Beside each ear of a toy robot's head is a small gun barrel, moulded in one with the head. It needs a dark tip that looks like a separate part.

- The barrel is about 5.7 mm across near its mouth. In it is a blind hole 3.9 mm deep, 3.89 mm across at the mouth and 3.85 at the bottom.
- The tip may stand at most 0.5 mm out of the mouth.
- A child must not be able to pick it out.
- It is seen from the front only, and may sit at any angle.
- Two per robot, 200,000 a year.

A plug of 3.8 mm drops into the hole with 0.05 to 0.09 mm to spare, enough for glue, and leaves nothing to grip. It is moulded in black ABS.

The plug is 4.1 mm long, so it stands only 0.2 mm out of the barrel. Its lower 2.9 mm are straight, with a 0.3 mm chamfer to start it. The upper 1.2 mm taper at 12°, which leaves a shadow line round the tip, and a slot 0.7 mm wide gives the face some detail.

A gate's stub on the round side would jam in the hole. A flat 0.45 mm deep therefore runs down one side: the gate's stub sits there, inside the hole's circle, and needn't be trimmed flush.

The part in FreeCAD (millimetres):

```python
"""Muzzle, with its tip up. z = 0 is where the taper begins, 1 mm inside the barrel's mouth; MUZZLE_Z gives the heights of the hole's bottom and mouth in the head."""

import math
import FreeCAD as App
import Part
from FreeCAD import Vector

MUZZLE_D, MUZZLE_Z, GATE_FLAT = 3.8, (12.5, 16.4), 0.45  # the flat leaves the gate's vestige room in the barrel


def tan(degrees):
    return math.tan(math.radians(degrees))


r = MUZZLE_D / 2
length = MUZZLE_Z[1] - MUZZLE_Z[0] - 1
chamfer = 0.3
tip = 1.2

lead_in = Part.makeCone(r - chamfer, r, chamfer, Vector(0, 0, -length))
barrel = Part.makeCylinder(r, length - chamfer, Vector(0, 0, chamfer - length))
taper = Part.makeCone(r, r - tip * tan(12), tip)
muzzle = barrel.multiFuse([lead_in, taper]).removeSplitter()
muzzle.rotate(Vector(0, 0, 0), Vector(0, 0, 1), -90)  # seams to the side of the flat

slot = Part.makeBox(MUZZLE_D + 1, 0.7, 0.9, Vector(-(MUZZLE_D + 1) / 2, -0.35, tip - 0.45))
flat = Part.makeBox(MUZZLE_D + 2, 2, length + tip + 2, Vector(-r - 1, -(r - GATE_FLAT) - 2, -length - 1))
muzzle = muzzle.cut(slot).cut(flat).removeSplitter()

result = muzzle
Part.show(result)
```
